- Holds a 4 kg chemical pump on a cabinet deck. It stays bolted down when the pump is slid off to the rear and lifted out.
- Datum: centre of the rear deck bolt, at deck level. The bolts are M10 with hex or socket heads and washers; the second is 51 mm forward.
- The pump's flat underside lies 16 mm above the deck. Two lengthwise rails hang from it to 9.15 mm, 22 mm apart inside and 35.7 mm across outside.
- Tongues widen the rails to 43.7 mm between heights of 9.15 and 12.35 mm. They run from 25 mm behind the datum to 60.5 mm ahead, then taper into the rails, which end at 70 mm.
- The left rail, seen from behind, has a 6.6 mm cross hole for an M6 x 16 lock screw, 11 mm behind the datum and 10.5 mm up.
- The pump's housings leave 82 mm of width.
- Acid fumes and drips; no metal in the part.
- 300 a year.

The bolts must hold with the pump gone, so they clamp only this plate and the pump hooks into it. It is milled from PP, which stands the fumes and drips and costs far less than PTFE.

- The plate is 111 x 60 x 16 mm. The pump rests on its top, because the 36 mm channel is 7 mm deep and clears the rails by 0.15 mm.
- A T-slot, 44 mm wide and 3.5 mm high, takes the tongues. Lips 3.5 mm thick reach 3.85 mm over them, so the pump cannot lift.
- The slot is open at the rear, with 2 mm lead-ins on the channel. Its rounded front end stops the tongues.
- Counterbores of 25 x 5.5 mm give 12.5 mm up to the pump. A washer and socket head need 2 + 10 = 12 mm.
- The lock screw has 8 mm of M6 thread in the side wall and enters the rail's hole, which stops the pump sliding back.

The part in OpenSCAD (millimetres):

```openscad
// Base. The origin is at deck level, 19 mm ahead of the rear deck bolt; x runs forward and y to the left.

$fn = 96;

M6 = [6, 1];
AXIS_Z = 65;
REAR = -49;
BOTTOM = -49;
BASE_L = 111;
BASE_W = 60;
BASE_H = AXIS_Z + BOTTOM;
BASE_R = 2;
BASE_CHAMFER = 1;
CHANNEL_W = 36;
CHANNEL_FLOOR = 9;
SLOT_W = 44;
SLOT_H = 3.5;
SLOT_FRONT = 50;
SLOT_R = 10;
RAIL_LEAD = 2;
// for M10 bolts, ISO 4017 or 4762, on ISO 7089 washers
ANCHOR_D = 11;
ANCHOR_SPACING = 51;
ANCHOR_SINK = [25, 5.5];
ANCHOR_XS = [for (s = [-1, 1]) REAR + (BASE_L + s * ANCHOR_SPACING) / 2];
LOCK_X = -30;
LOCK_Z = 10.5;
LOCK_TAP = 17.5;
eps = 0.01;

// The tap drill.
function core(thread) = thread[0] - thread[1];

// The room under a tap's tip.
function lead(thread) = 1.6 * thread[1];

// A flat-floored hole from its mouth at the origin down along -z.
module hole(d, depth) {
    translate([0, 0, -depth])
        cylinder(d = d, h = depth + eps);
}

module tapped(thread, depth) {
    hole(core(thread), depth + lead(thread));
    hole(thread[0], depth);
}

module block() {
    hull()
        for (x = [REAR + BASE_R, REAR + BASE_L - BASE_R],
             y = [-1, 1] * (BASE_W / 2 - BASE_R))
            translate([x, y, 0]) {
                cylinder(r1 = BASE_R - BASE_CHAMFER, r2 = BASE_R, h = BASE_CHAMFER);
                translate([0, 0, BASE_CHAMFER])
                    cylinder(r = BASE_R, h = BASE_H - BASE_CHAMFER);
            }
}

// Channel for the pump's two rails, flared at the rear
module channel() {
    w = CHANNEL_W / 2;
    front = REAR + BASE_L + 1;
    translate([0, 0, CHANNEL_FLOOR])
        linear_extrude(BASE_H)
            polygon([
                [REAR - RAIL_LEAD, -w - 2 * RAIL_LEAD],
                [REAR + RAIL_LEAD, -w],
                [front, -w],
                [front, w],
                [REAR + RAIL_LEAD, w],
                [REAR - RAIL_LEAD, w + 2 * RAIL_LEAD]
            ]);
}

// T-slot, open at the rear; its front end stops the tongues
module slot() {
    translate([SLOT_FRONT - BASE_L, 0, CHANNEL_FLOOR])
        linear_extrude(SLOT_H)
            offset(r = SLOT_R)
                square([2 * (BASE_L - SLOT_R), SLOT_W - 2 * SLOT_R], center = true);
}

difference() {
    block();
    channel();
    for (x = ANCHOR_XS) {
        translate([x, 0, -eps])
            cylinder(d = ANCHOR_D, h = BASE_H + 2 * eps);
        translate([x, 0, CHANNEL_FLOOR])
            hole(ANCHOR_SINK[0], ANCHOR_SINK[1]);
    }
    slot();
    translate([LOCK_X, BASE_W / 2, LOCK_Z])
        rotate([-90, 0, 0])
            tapped(M6, LOCK_TAP);
}
```
